Design the insulating carrier for a figure-eight stimulation winding. The origin is the coil's centre on the case's seam; Z points to the patient's head and X away from the handle.

- The winding is copper strap, 3 mm wide and 8 mm high, from Z = 0 to 8. Two lobes of 7.75 turns lie at 4.2 mm pitch, centred at Y = ±50.1, with 5 mm straights between their half turns.
- It carries 3 kV pulses, and its neighbouring turns pull at one another.
- Terminal blocks, 8 x 10 mm, stand at (-9.9, 47.1) and (9.9, -47.1) and end at Z = 8.5.
- An insulating liner lies at Z = 9.5.
- The case's cavity has lobes of 51.5 mm radius at Y = ±50, joined by a web that runs from X = 39.5 back to the handle's end at X = -72, and reaches down to Z = -10.5.
- Cable lugs of both poles lie behind X = -30, either side of the centreline, and need room and separation.
- Everything is potted in epoxy afterwards.
- 100 a year.

The carrier has to follow a double spiral with thin walls, only 100 times a year, so it is printed in PA12 powder.

A groove 3.4 mm wide takes the 3 mm strap and leaves ribs of 0.8 mm between turns. With 15.5 turns in series, neighbours differ by about 200 V on average, and the ribs also keep them from moving. The body ends at Z = 1, so the strap stands 1 mm proud and can be pressed home.

Toward the head a 1.5 mm floor stays closed under the whole winding, and 1 mm remains over the terminals, whose pockets have 0.3 mm of play. The outer rim follows the cavity with 0.3 mm of play and so centres the winding in the case.

Behind X = -30 the body is cut away round the lobes for the lugs. Between the lobes only a fin remains there, 2 mm thick, 36 mm long and 19 mm high, between the two poles.

The model, in FreeCAD:

```python
"""Coil former. Its groove holds the winding and parts the turns, its rim centres it in the shell, and its fin stands between the two poles."""

import FreeCAD as App
import Part
from FreeCAD import Vector
from math import atan, degrees, hypot

HANDLE_FROM = 88
LOBE_Y, LOBE_R, COIL_T, COIL_WALL = 50, 54, 26, 2.5
STRAP_T, STRAP_H, HALF_TURNS, TURN_PITCH, WINDING_R, EYE_R = 3, 8, 15, 4.2, 47.5, 14
STRAP_STRAIGHT, STRAP_TAIL, STRAP_SEAT = 5, 4.5, 4  # straights between the half turns and at the ends, and their depth in a terminal
LINER_T, FORMER_H, FORMER_FLOOR, FORMER_RIB, FORMER_PLAY, FORMER_BACK, FIN = 1, 8.5, 1.5, 0.8, 0.3, -30, (36, 2, 19)
BAR_T = 8
BAR_W = 10
TERMINAL_CAP_T = 0.5
COIL_ROOM = COIL_T / 2 - COIL_WALL
LINER_Z = COIL_ROOM - LINER_T
WINDING_TOP = LINER_Z - FORMER_FLOOR
Z = Vector(0, 0, 1)


def coil_outline(inset, height):
    """Two lobes and the web that runs back to the handle."""
    lobes = [Part.makeCylinder(LOBE_R - inset, height, Vector(0, y, 0)) for y in (-LOBE_Y, LOBE_Y)]
    points = [(42 - inset, -LOBE_Y), (42 - inset, LOBE_Y), (-30, LOBE_Y + 22 - 1.6 * inset),
              (12 + inset - HANDLE_FROM, 14 - inset / 2), (12 + inset - HANDLE_FROM, inset / 2 - 14), (-30, 1.6 * inset - LOBE_Y - 22)]
    web = Part.Face(Part.makePolygon([Vector(x, y, 0) for x, y in points + points[:1]])).extrude(Z * height)
    outline = web.multiFuse(lobes).removeSplitter()
    corners = [e for e in outline.Edges
               if isinstance(e.Curve, Part.Line) and abs(e.tangentAt(e.FirstParameter).z) > 0.99
               and e.CenterOfMass.x > 20 - HANDLE_FROM and abs(abs(e.CenterOfMass.y) - LOBE_Y) > 0.01]
    return outline.makeFillet(15 + inset, corners)


def winding_radii():
    """Half turns of one lobe, which follow a quarter turn from the middle of the coil."""
    return [*(WINDING_R - TURN_PITCH * k / 2 for k in range(1, HALF_TURNS)), EYE_R]


TERMINAL_X = WINDING_R - 2 * sum(r * (-1) ** k for k, r in enumerate(winding_radii()))
WINDING_Y, CROSSING = hypot(WINDING_R, STRAP_STRAIGHT / 2), degrees(atan(STRAP_STRAIGHT / 2 / WINDING_R))  # the middle straight is tangent to both lobes
WINDING_END = WINDING_Y + STRAP_STRAIGHT - STRAP_TAIL
TERMINAL_Y = WINDING_END + STRAP_SEAT - BAR_W / 2
TERMINAL_SEATS = [Vector(side * TERMINAL_X, side * TERMINAL_Y, WINDING_TOP) for side in (1, -1)]


def spiral_side(shift):
    """Edges along one lobe, shifted from the middle of the strap towards the eye."""
    crossing = App.Rotation(Z, CROSSING)
    edges = [
        Part.makeLine(crossing.multVec(Vector(0, shift, 0)), crossing.multVec(Vector(STRAP_STRAIGHT / 2, shift, 0))),
        Part.makeCircle(WINDING_R - shift, Vector(0, WINDING_Y, 0), Z, 270 + CROSSING, 360),
    ]
    x = WINDING_R
    for k, r in enumerate(winding_radii()):
        way, y = (-1) ** k, WINDING_Y + STRAP_STRAIGHT * (1 - k % 2)
        side_x = x - way * shift
        edges.append(Part.makeLine(Vector(side_x, y - way * STRAP_STRAIGHT, 0), Vector(side_x, y, 0)))
        first = 0 if way > 0 else 180
        edges.append(Part.makeCircle(r - shift, Vector(x - way * r, y, 0), Z, first, first + 180))
        x -= 2 * way * r
    side_x = x + way * shift
    edges.append(Part.makeLine(Vector(side_x, y, 0), Vector(side_x, y - STRAP_TAIL, 0)))
    return edges


def spiral(width):
    """A strap led along both lobes."""
    end = Part.makeLine(Vector(TERMINAL_X - width / 2, WINDING_END, 0), Vector(TERMINAL_X + width / 2, WINDING_END, 0))
    lobe = spiral_side(width / 2) + spiral_side(-width / 2) + [end]
    edges = lobe + [e.rotated(Vector(0, 0, 0), Z, 180) for e in lobe]
    return Part.Face(Part.Wire(Part.sortEdges(edges)[0])).extrude(Z * STRAP_H)


def former_body():
    body = coil_outline(COIL_WALL + FORMER_PLAY, FORMER_H)
    # room for the lugs
    room = Part.makeBox(HANDLE_FROM, 2 * LOBE_Y, FORMER_H, Vector(FORMER_BACK - HANDLE_FROM, -LOBE_Y, 0))
    for y in (-WINDING_Y, WINDING_Y):
        room = room.cut(Part.makeCylinder(WINDING_R + STRAP_T, FORMER_H, Vector(0, y, 0)))
    body = body.cut(room).translated(Vector(0, 0, LINER_Z - FORMER_H))
    fin = Part.makeBox(*FIN, Vector(FORMER_BACK - FIN[0], -FIN[1] / 2, LINER_Z - FIN[2]))
    return body.fuse(fin).removeSplitter()


former = former_body()
former = former.cut(spiral(TURN_PITCH - FORMER_RIB).translated(Vector(0, 0, WINDING_TOP - STRAP_H)))
length, width = BAR_T + 2 * FORMER_PLAY, BAR_W + 2 * FORMER_PLAY
for seat in TERMINAL_SEATS:
    corner = seat + Vector(-length / 2, -width / 2, TERMINAL_CAP_T - FORMER_H)
    former = former.cut(Part.makeBox(length, width, FORMER_H, corner))

result = former.removeSplitter()
Part.show(result)
```
